- Carries a specimen stub on an electron microscope's rotating stage, and rides through the airlock on a hand-pushed rod.
- Datum: the floor of the stage's slot, at the rotation axis.
- Slot: in an insulating seat 5 mm deep; 16.1 mm wide at the floor, sides leaning inwards 30° from vertical. Its closed end is a half-circle of radius 8.05 mm, centred 7 mm behind the axis.
- A sprung 2.5 mm ball stands 0.5 mm out of the floor on the axis and brings the specimen's bias voltage.
- Rod: 8 mm shoulder with an M4 stud 8 mm long, 10 mm up; the shoulder stops 17 mm from the axis, on the slot's open side.
- Stub: 15 mm across, M4 hole 8.5 mm deep, underside 24 mm up.
- Passage: 208 mm wide, from 1 mm below the floor to 37 mm above.
- Load: 300 g tilted 70° in any direction, 0.3 × 9.8 × sin 70° = 2.8 N along the slot.
- Vacuum, under a magnetic lens. 100 a year.

The holder must slide in blind, stop on the axis and pass a voltage to the stub. Aluminium conducts, is light and does not disturb the lens. The body is turned; the dovetail and the rod's flat are milled.

- The dovetail's foot is 16 mm wide, 0.05 mm clear each side. Its round end stops in the slot's half-circle, and its straight sides resist turning while the rod is unscrewed.
- The disc's underside is 5.2 mm up, 0.2 mm clear of the seat, so only the foot sets the height.
- Bevels 1.2 mm high at the foot's ends push the ball down. A 90° cone, 1.6 mm across, then receives it. The cone's rim meets the ball √(1.25² − 0.8²) = 0.96 mm above its centre, which lies 0.75 mm under the floor when the ball is right out, so the ball stays pressed in by 0.21 mm. The side play lets the holder rise by 0.05 / tan 30° = 0.09 mm, which still leaves 0.12 mm. A 2.1 mm cone would be too big: the ball at its full 0.5 mm would stop 0.03 mm short of it, and neither the voltage nor the hold would be assured. Whether the ball touches firmly and holds against 3.1 N, the load with the holder's own 35 g, is to be tested.
- The flat lies 17 mm out, with M4 thread 9.5 mm deep for the 8 mm stud. The 10.8 mm thick disc leaves 2.8 mm of metal under that hole.
- A 10 mm boss lifts the stub to 24 mm, and its M4 stud is 6 mm long.

The part in FreeCAD (millimetres):

```python
"""Specimen holder. The slot's floor lies at z = 913, the rotation axis is the z axis, and the slot opens toward +x."""

from math import radians, tan

import FreeCAD as App
import Part
from FreeCAD import Vector

X = Vector(1, 0, 0)
Y = Vector(0, 1, 0)
Z = Vector(0, 0, 1)
PITCH = {4: 0.7}
SPECIMEN_Z = 947
SEAT_Z, DOVETAIL_Z, DOVETAIL_W, HOLDER_D, ROD_Z = (909, 918), 913, 16, 36, 923
HOLDER_Z = SEAT_Z[1] + 0.2
DOVETAIL_ENDS = (-7, 7)
LEAD_IN = (2.5, 1.5)
HOLDER_FLAT, ROD_THREAD, ROD_STUD = 17, 4, 8
STUB_H = 10
STUB_STUD = 6
DOVETAIL_NECK = DOVETAIL_W - 2 * (HOLDER_Z - DOVETAIL_Z) * tan(radians(30))


def outline(points, x=0):
    """A face through corners (y, z), square to the x axis."""
    corners = [Vector(x, y, z) for y, z in points]
    return Part.Face(Part.makePolygon(corners + corners[:1]))


def turned(points, angle=360):
    """A profile (r, z) revolved about the z axis, starting from +y."""
    return outline(points).revolve(Vector(0, 0, 0), Z, angle)


def stud(d, shoulder, tip):
    """The profile of a male thread from its shoulder to the axis, with a relief and a chamfer."""
    step = PITCH[d]
    root = d / 2 - 0.75 * step
    return [(root, shoulder), (root, shoulder + 2 * step), (d / 2, shoulder + 2 * step), (d / 2, tip - 0.75 * step), (root, tip), (0, tip)]


def dovetail():
    """A dovetail along x with round ends."""
    foot, neck = DOVETAIL_W / 2, DOVETAIL_NECK / 2
    start, stop = DOVETAIL_ENDS
    bar = outline([(-foot, DOVETAIL_Z), (foot, DOVETAIL_Z), (neck, HOLDER_Z), (-neck, HOLDER_Z)], start).extrude(X * (stop - start))
    # a half turn from +y to -y, round the -x side
    end = turned([(0, DOVETAIL_Z), (foot, DOVETAIL_Z), (neck, HOLDER_Z), (0, HOLDER_Z)], 180)
    return bar.multiFuse([
        end.translated(X * start),
        end.rotated(Vector(0, 0, 0), Z, 180).translated(X * stop),
    ])


rim, nose, (run, rise) = HOLDER_D / 2, DOVETAIL_ENDS[1] + DOVETAIL_W / 2, LEAD_IN

holder = turned([(0, HOLDER_Z), (rim, HOLDER_Z), (rim, 929), (5, 929), (5, SPECIMEN_Z - STUB_H), *stud(4, SPECIMEN_Z - STUB_H, SPECIMEN_Z - STUB_H + STUB_STUD)])
holder = holder.fuse(dovetail()).removeSplitter()

lead_in = turned([(nose - run - 1, DOVETAIL_Z), (nose + 1, DOVETAIL_Z), (nose + 1, DOVETAIL_Z + rise), (nose, DOVETAIL_Z + rise)])
holder = holder.cut(lead_in)

# small enough for its rim to keep the sprung ball pressed in
detent = Part.makeCone(0.8, 0, 0.8, Vector(0, 0, DOVETAIL_Z))
holder = holder.cut(detent)

flat = Part.makeBox(rim - HOLDER_FLAT, HOLDER_D, SPECIMEN_Z - HOLDER_Z, Vector(HOLDER_FLAT, -rim, HOLDER_Z))
holder = holder.cut(flat)

rod_socket = turned([(0, 0), (ROD_THREAD / 2 + 1, 0), (ROD_THREAD / 2, -1), (ROD_THREAD / 2, -ROD_STUD - 3), (0, -ROD_STUD - 3)])
rod_socket.Placement = App.Placement(Vector(HOLDER_FLAT, 0, ROD_Z), App.Rotation(Y, 90))
holder = holder.cut(rod_socket)

result = holder.removeSplitter()
Part.show(result)
```
